On each side of a delivery robot one beam joins two wheels, 68 mm outboard of its middle, and rocks on a 20 mm shaft; 600 a year, for wet paving. From the pivot, a 17 mm stub axle sits 117 mm ahead and 25 below, a 25 mm motor shaft 145 behind and 29 below (flat 10.5 under its axis, clamped from below by two M8 screws 44 apart), and a damper's 12 mm wide eye on an 8 mm pin 100 behind and 12 above; 24 mm rubber sleeves, 85 ahead and 50.3 above, and 135 behind and 50.8 above, end the swing at 10.5° front up and 7° rear up. Block and end cap stand 28.3 mm apart on the shaft, less two 1.5 mm flanges of 23 mm bushes and 0.3 mm of float, and the wheels carry 230 N in front and 400 behind, threefold in a shock.

The space along the shaft sets the thickness: 28.3 less 3.3 leaves 25 mm. The stop positions set the upper edge, a straight line 22 mm above the pivot that meets each sleeve at its angle.

Bending is then no problem. A shock of 690 N on the front wheel puts 81 N m into the 44 mm deep section at the pivot's bore, about 12 MPa, so three slots of 44 × 20 mm take out weight. The twist from the outboard wheels comes on top, and is still to be tested.

The motor's seat is open downward, so a complete wheel goes in from below. The beam ends 0.5 mm above the shaft's flat, so the clamp bears on the shaft and not on the beam. A 12.6 mm pocket takes the damper's eye between cheeks of 6.2 mm.

At 600 a year I mill it from 6061-T6 plate, ream the bores, and anodise it against road water.

CAD program (CadQuery, mm):

```python
"""Bogie beam, drawn lying on its side: the pivot's axis is z, from the middle of the thickness; x runs to the rear and y up."""

import cadquery as cq

AXLE_PITCH = 262
OMNI_R = 125
DRIVE_R = 121
PIVOT_Z = 150
BOGIE_Y = -145
BUSH_D = 23
BEAM_T = 25
BEAM_R = 22
BOGIE_STOPS = (-85, 135)
DAMPER_ARM = 100
DAMPER_RISE = 12
DAMPER_EYE = 12
CLAMP_PITCH = 44
FLAT = 10.5
STUB_D = 17
SHAFT_D = 25
PITCH = {3: 0.5, 4: 0.7, 5: 0.8, 6: 1, 8: 1.25, 10: 1.5}
SIDES = (1, -1)


def tapped(body, d, depth, plane, points):
    """A blind thread, with the tap's run-out below it."""
    places = body.copyWorkplane(plane).pushPoints(points)
    body = places.hole(d, depth)
    return body.copyWorkplane(plane).pushPoints(points).hole(d - PITCH[d], depth + 3 * PITCH[d])


def reamed(body, d, points):
    """Through holes with a lead-in at the upper end."""
    top = cq.Workplane("XY", origin=(0, 0, BEAM_T / 2))
    return body.copyWorkplane(top).pushPoints(points).cskHole(d, d + 1, 90)


FRONT_AXLE = (-AXLE_PITCH - BOGIE_Y, OMNI_R - PIVOT_Z)
DRIVE_AXLE = (-BOGIE_Y, DRIVE_R - PIVOT_Z)
DAMPER_PIN = (DAMPER_ARM, DAMPER_RISE)
CLAMP_SCREWS = [(DRIVE_AXLE[0] + s * CLAMP_PITCH / 2, 0) for s in SIDES]
FORK_FLOOR = DAMPER_RISE - 12
FORK_REACH = 16


def bogie_blank():
    (fx, fy), (dx, dy) = FRONT_AXLE, DRIVE_AXLE
    seat, end = dy - FLAT + 0.5, CLAMP_PITCH / 2 + 10
    return (
        cq.Workplane("XY")
        .polyline([
            (fx - 17, fy - 17),
            (fx + 20, fy - 17),
            (-15, -BEAM_R),
            (dx - end - 35, -BEAM_R),
            (dx - end - 7, seat),
            (dx + end, seat),
            (dx + end, dy + 20),
            (BOGIE_STOPS[1] + 14, BEAM_R),
            (fx - 17, BEAM_R),
        ])
        .close()
        .extrude(BEAM_T / 2, both=True)
        .edges("|Z and (not >X)").fillet(8)
        .edges("|Z and >X").fillet(2)
        .cut(
            cq.Workplane("XY")
            .center(dx, dy - 10)
            .slot2D(20 + SHAFT_D + 0.04, SHAFT_D + 0.04, 90)
            .extrude(BEAM_T, both=True)
        )
        .cut(
            cq.Workplane("XY")
            .pushPoints([(48, 0), (-46, -2), (-98, 2)])
            .slot2D(44, 20)
            .extrude(BEAM_T, both=True)
        )
    )


def damper_fork(body):
    """A pocket in the upper edge for a damper's eye, and the holes for its pin."""
    pocket = (
        cq.Workplane("XZ", origin=(DAMPER_ARM, FORK_FLOOR, 0))
        .rect(2 * FORK_REACH, DAMPER_EYE + 0.6)
        .extrude(-40)
        .edges("|Y").fillet(5)
    )
    return reamed(body, 8, [DAMPER_PIN]).cut(pocket)


beam = bogie_blank()
beam = reamed(beam, BUSH_D, [(0, 0)])
beam = reamed(beam, STUB_D, [FRONT_AXLE])
beam = damper_fork(beam)
clamp_seat = cq.Workplane("XZ", origin=(0, DRIVE_AXLE[1] - FLAT + 0.5, 0))
beam = tapped(beam, 8, 18, clamp_seat, CLAMP_SCREWS)

result = beam
```
